Rain must not drip into a drone's body along the two long sides of its removable lid; the nose and tail need no seal, since the body breathes there anyway. On each side the body's flange is 6.5 mm wide and the lid's edge above it 5.3 mm, flush outside, with a 2.8 mm gap once the lid is screwed down; the seal starts 9 mm behind the flange's nose end, and from there the outer edge runs straight for 335 mm, then turns inwards, 33 mm across in the next 17 mm, where the lid's thin edge overhangs the flange by about 3 mm. The lid comes off for service with two small screws, so it can't press hard, and 200 seals are needed a year.

Two small screws can only squeeze something soft, so this is foam. Its cells must be closed, since open ones would soak up the rain and let it through. It is 4 mm thick and closes to 2.8 mm, a squeeze of 30%, which also takes up unevenness in the lid's edge.

The strip is about 4 mm wide, narrower than both faces, so it stays covered when it is glued down up to 1.3 mm too far in. It also follows the slanting tail corner. The lid doesn't press it there, but the foam stands 1.2 mm higher than the lid's overhanging edge and keeps drips from running in.

It is cut flat from sheet. Both faces are the same, so the piece turned over fits the other side, and one cutting shape serves all 200.

The part in CadQuery (millimetres):

```python
"""Lid gasket. x runs from nose to tail, with the strip's nose end at -148.5; y is measured from the drone's middle line, z up from the flange."""

import cadquery as cq

TAIL_X, TAIL_HALF, TAIL_CORNER_X = 201, 68, 185
GASKET_T = 4
GASKET_W = 4
LID_FRONT = -161.5
LID_HALF = 101.5


def band(inset):
    return [(LID_FRONT + 13, LID_HALF - inset), (TAIL_CORNER_X + 1 - 0.6 * inset, LID_HALF - inset), (TAIL_X + 0.5 - inset, TAIL_HALF + 2 - 0.4 * inset)]


# one for each side, against drips: the fuselage breathes through its grille
gasket = cq.Workplane("XY").polyline(band(0) + band(GASKET_W)[::-1]).close().extrude(GASKET_T)

result = gasket
```
